Four claws hold a clamp down on a vial's neck while a central ram presses the cap. Datum: the ram's axis, and the clamp's mouth at h = 0.

Each claw swings on a 3 mm pin at radius 13.5, h = 34.5, in a slot 13.2 mm wide. It hooks under a ring of 24.4 mm whose underside starts at h = 3 at the edge and rises inward at 15°. The neck below is 20 mm thick; a flat face lies at h = -3. Leave about 1.3 mm under the ring before loading.

The ram is 20 mm thick. Raised, it has a 21.6 mm cam up to h = 25, a 17.8 mm waist from h = 39.5 to 45.8, and full diameter from 47. It descends 5.5 mm: claws open at the top, shut after 1.4, locked from 1.5. A 2 mm garter spring round all four, near h = 24, draws them in.

Worst pull: 690 N on the four. Hot neck, solvent vapour, no grease. 800 a year.

Each claw carries 173 N and rubs on steel without grease, beside a hot neck. I choose PPSU, which keeps its strength when hot, and mill the profile from plate. Some solvents may craze it, so that needs a test.

The shank is 13 x 4.3 mm. The pull acts about 4.2 mm off its middle: 173 x 4.2/40 + 173/56 = 21 MPa, under a third of the material's strength at room temperature. The hook is 2.9 mm thick at its root, with a 1.05 mm fillet.

The hook's face is a cone of 15°, like the ring's. The pull alone would swing the claw open, since the hook lies 2.3 mm inside the pin. The slope's inward push, on a 32 mm lever, outweighs that almost four times.

A land at h = 25 rides on the ram's cam. It swings the claw 4.8°, which takes the hook 1 mm clear of the ring. The tail, from h = 42 to 45.5, dips into the waist when open. Once the ram has come down 1.5 mm, its full diameter blocks the tail. A groove in the back holds the spring.

The part in build123d (millimetres):

```python
"""Claw. Drawn shut: its hook lies 1.3 under the neck's ring, and the slope of their faces draws it inward, with or without friction.
The ram's cam opens it at the land, and the lowered ram stands behind its tail and locks it."""

import math
from build123d import *

NECK_TOP = 210
NECK_RIM = (24.4, 3)
NECK_GROOVE = 20
UNDERCUT = 15
DOWEL_SLIP = 3.03
CLAMP_LIFT = -190
HEAD_Z = 394
RAM_D = 20
CLAW_PIVOT, CLAW_W, CLAW_CAM_H, CLAW_SPRING_H = (13.5, 34.5), 13, 25, 24
CLAW_BACK = 17.5
CLAW_TAIL = (42, 45.5)
HOOK_GAP = 1.3
RING_SPRING_D = 2
CUT = Mode.SUBTRACT


def slope(degrees):
    return math.tan(math.radians(degrees))


def block(x, y, z, mode=Mode.ADD):
    with Locations((min(x), min(y), min(z))):
        Box(abs(x[1] - x[0]), abs(y[1] - y[0]), abs(z[1] - z[0]), align=Align.MIN, mode=mode)


def outline(points, plane=Plane.XY, r=0):
    """A polygon with its corners rounded by r, or each by a third number of its own."""
    with BuildSketch(plane) as face:
        Polygon(*[p[:2] for p in points], align=None)
        for u, v, *own in points:
            if radius := own[0] if own else r:
                fillet(face.vertices().sort_by_distance((u, v, 0))[0], radius)
    return face.sketch


def span(middle, length):
    return middle - length / 2, middle + length / 2


def along_y(y):
    """The xz plane at y."""
    return Plane.XZ.offset(-y)


def under_the_ring(r):
    """The height of the neck ring's dished underside at a radius."""
    return NECK_TOP - NECK_RIM[1] + (NECK_RIM[0] / 2 - r) * slope(UNDERCUT)


def hook_height(r):
    """The height of the shut hooks' faces at a radius: a cone like the neck ring's."""
    return under_the_ring(r) - HEAD_Z - CLAMP_LIFT - HOOK_GAP


(r, h), land, lock, hook, back = CLAW_PIVOT, RAM_D / 2, RAM_D / 2 + 0.1, NECK_GROOVE / 2 + 0.5, CLAW_BACK
throat, (tail, top) = NECK_RIM[0] / 2 + 1, CLAW_TAIL
profile = outline([(hook + 1.2, -1.5), (back - 2, -1.5), (back, 2), (back, top), (lock, top), (lock, tail), (r - 3, tail - 2), (r - 3, CLAW_CAM_H + 4), (land, CLAW_CAM_H + 1), (land, CLAW_CAM_H),
                   (throat, CLAW_CAM_H - 4), (throat, 3), (hook, 3), (hook, -0.3)])
with BuildPart() as claw:
    with BuildSketch(along_y(-CLAW_W / 2)):
        add(profile)
        with Locations((r, h)):
            Circle(DOWEL_SLIP / 2, mode=CUT)
        with Locations((back - 0.25, CLAW_SPRING_H)):
            Circle(RING_SPRING_D / 2 + 0.05, mode=CUT)
            Rectangle(3, RING_SPRING_D + 0.1, align=(Align.MIN, Align.CENTER), mode=CUT)
    extrude(amount=-CLAW_W)
    with BuildPart(mode=CUT):
        revolve(outline([(land, hook_height(land)), (back, hook_height(back)), (back, 4), (land, 4)], Plane.XZ).rotate(Axis.Z, 180), Axis.Z)
        block((0, throat), span(0, 2 * CLAW_W), (-2, 4), Mode.INTERSECT)
    fillet(claw.edges().sort_by_distance((throat, 0, hook_height(throat)))[0], 1.05)

result = claw.part
```
